- The load bed's top on a tracked carrier, and the lid of its hull.
- Datum: the middle of its upper face; x runs along the machine.
- Below, welded to it: tubes along y = ±242, across x = ±630 and, between the first two, across x = 0 and ±330; and two open channels, 60 mm wide, along y = ±372, which it must close.
- A 710 mm turntable ring stands on the middle with 2,200 kg, held by four M10 bolts at (±175, ±412).
- Four M5 set screws at (±597, ±394.5) stop sliding arms in the channels.
- Locking pins in the channels' outer faces, at x = ±540 and 33 mm down, must be reached from the side.
- Strap hooks need holds along both sides.
- End bars close at x = ±655. The tracks run 59 mm below the datum, out to y = ±440.
- 60 a year, outdoors.

The tubes carry the payload; the plate spreads it, closes the hull and gives straps a hold. A 4 mm S235 sheet, 1,308 × 870 mm, does this and stops 1 mm short of the end bars.

Its sides overhang the tubes, so both edges are folded down into 45 mm skirts that stiffen them and still clear the tracks by 14 mm. Seven notches in each skirt, 62 mm wide and 17 deep at 180 mm pitch, take the strap hooks. The channels end 29 mm behind the skirt, which leaves room for a hook. The outermost notches lie at x = ±540, so a hand reaches the locking pins through them.

The laser cuts the blank. The 13 mm holes for M10 rivet nuts end 8.5 mm from the bends, so they are drilled after folding. The M5 threads lie 30 mm clear of the bends, so their 4.2 mm holes are cut with the blank and then tapped.

CAD program (build123d, mm):

```python
"""Deck plate; the middle of its upper face lies at (0, 0, 365)."""

from build123d import *

SIDES = (-1, 1)  # left, right
DECK_Z, DECK_T, DECK_HALF_L, DECK_HALF_W, SKIRT = 365, 4, 654, 435, 45
NOTCHES, NOTCH_PITCH, NOTCH_W, NOTCH_H = 7, 180, 62, 17
ARM_Y = 372
ARM = 35
STOP_SCREW_X = 597
STOP_SCREW_Y = ARM_Y + ARM / 2 + 5
STOP_SCREW_D = 5
FOOT_BOLT_X = 175
FOOT_BOLT_Y = 412


def grid(spacing, centre=(0, 0)):
    """The corners of a rectangle; a spacing of 0 gives a pair."""
    return sorted({(centre[0] + i * spacing[0] / 2, centre[1] + j * spacing[1] / 2) for i in SIDES for j in SIDES})


def folded(corners, t, radius, plane):
    """Section of a folded sheet: corners run anticlockwise along its outside."""
    outer = [Vector(corner) for corner in corners]
    lefts = [Vector(a.Y - b.Y, b.X - a.X).normalized() for a, b in zip(outer, outer[1:])]
    inner = [p + (a + b) * t / (1 + a.dot(b)) for p, a, b in zip(outer, lefts[:1] + lefts, lefts + lefts[-1:])]
    with BuildSketch(plane) as sketch:
        Polygon(*outer, *inner[::-1], align=None)
        for points, r in ((outer, radius + t), (inner, radius)):
            fillet([vertices().sort_by_distance(p)[0] for p in points[1:-1]], r)
    return sketch.sketch


DECK_LINE = [(DECK_HALF_W, DECK_Z - SKIRT), (DECK_HALF_W, DECK_Z), (-DECK_HALF_W, DECK_Z), (-DECK_HALF_W, DECK_Z - SKIRT)]
RIVET_NUT_HOLE = 13
STOP_SCREW_PLACES, FOOT_BOLTS = grid((2 * STOP_SCREW_X, 2 * STOP_SCREW_Y)), grid((2 * FOOT_BOLT_X, 2 * FOOT_BOLT_Y))

with BuildPart() as deck:
    extrude(folded(DECK_LINE, DECK_T, DECK_T, Plane.YZ), amount=DECK_HALF_L, both=True)
    with BuildSketch(Plane.XZ):  # notches for strap hooks
        with Locations((0, DECK_Z - SKIRT)), GridLocations(NOTCH_PITCH, 0, NOTCHES, 1):
            RectangleRounded(NOTCH_W, 2 * NOTCH_H, 8)
    extrude(amount=DECK_HALF_W, both=True, mode=Mode.SUBTRACT)
    with Locations(*STOP_SCREW_PLACES):
        Hole(STOP_SCREW_D / 2)
    with Locations(*FOOT_BOLTS):
        Hole(RIVET_NUT_HOLE / 2)

result = deck.part
```
